Inside an alternator's welded steel barrel, bored 634 mm, hangs a laminated stator core of 590 mm diameter and 420 mm length that weighs about half a tonne with its winding. Design the support that carries it on the barrel's axis; one sits near each end, centred 20 mm in from the core's end face. The rotor runs inside with an air gap of only 2.5 mm, so the core has to be truly central. In a short circuit the core twists with about 12.6 kN m, shared by the two supports. Cooling air flows lengthwise between core and barrel, and each support must leave at least 0.02 m² open for it. That makes 160 supports a year.

Holding the core and letting air past it call for a ring with windows. It is laser-cut from 20 mm mild steel plate, which welds readily to the barrel.

A rim 6 mm thick surrounds the core. Ten lugs, each about 30 mm wide, reach out to the barrel, and the ten windows between them leave 0.026 m². The lugs measure 633 mm across. At 634 mm, the same as the barrel's bore, they would leave no clearance to slide the ring in; the welds bridge the gap of 0.5 mm.

Half the short-circuit torque is 6.3 kN m, or about 2 kN on each lug. Over some 580 mm² that is 3.5 MPa in shear, so air and welding set the lug's size, not strength.

Welding pulls a thin rim out of round. The ring is therefore cut with stock in its bore and bored to 589.91 mm only after it is in the barrel, in line with the other support. The core then presses in with 0.09 mm of interference. That centres it but would slip in a short circuit, so stitch welds take the torque.

CAD program (CadQuery, mm):

```python
"""Stator ring."""

import math
import cadquery as cq

BARREL_R = 325
BARREL_WALL = 8
STATOR_R = 295


def polar(r, angle, centre=(0, 0)):
    return (centre[0] + r * math.cos(math.radians(angle)), centre[1] + r * math.sin(math.radians(angle)))


def about(middle, size):
    return (middle - size / 2, middle + size / 2)


def sector(radii, angles):
    """The part of a ring between two angles."""
    inner, outer = [[polar(r, a) for a in (angles[0], sum(angles) / 2, angles[1])] for r in radii]
    return (
        cq.Workplane("XZ")
        .moveTo(*outer[0])
        .threePointArc(outer[1], outer[2])
        .lineTo(*inner[2])
        .threePointArc(inner[1], inner[0])
        .close()
    )


BARREL_BORE = 2 * (BARREL_R - BARREL_WALL)
RING_D = BARREL_BORE - 1  # slides into the barrel; the welds bridge the gap
STATOR_SEAT = 2 * STATOR_R - 0.09
STATOR_RING_Y = (-10, 10)

ring = (
    cq.Workplane("XZ")
    .circle(RING_D / 2)
    .circle(STATOR_SEAT / 2)
    .extrude(STATOR_RING_Y[1], both=True)
)
for a in range(0, 360, 36):
    ring = ring.cut(sector((STATOR_R + 6, BARREL_R), about(a, 30.5)).extrude(STATOR_RING_Y[1], both=True))

result = ring
```
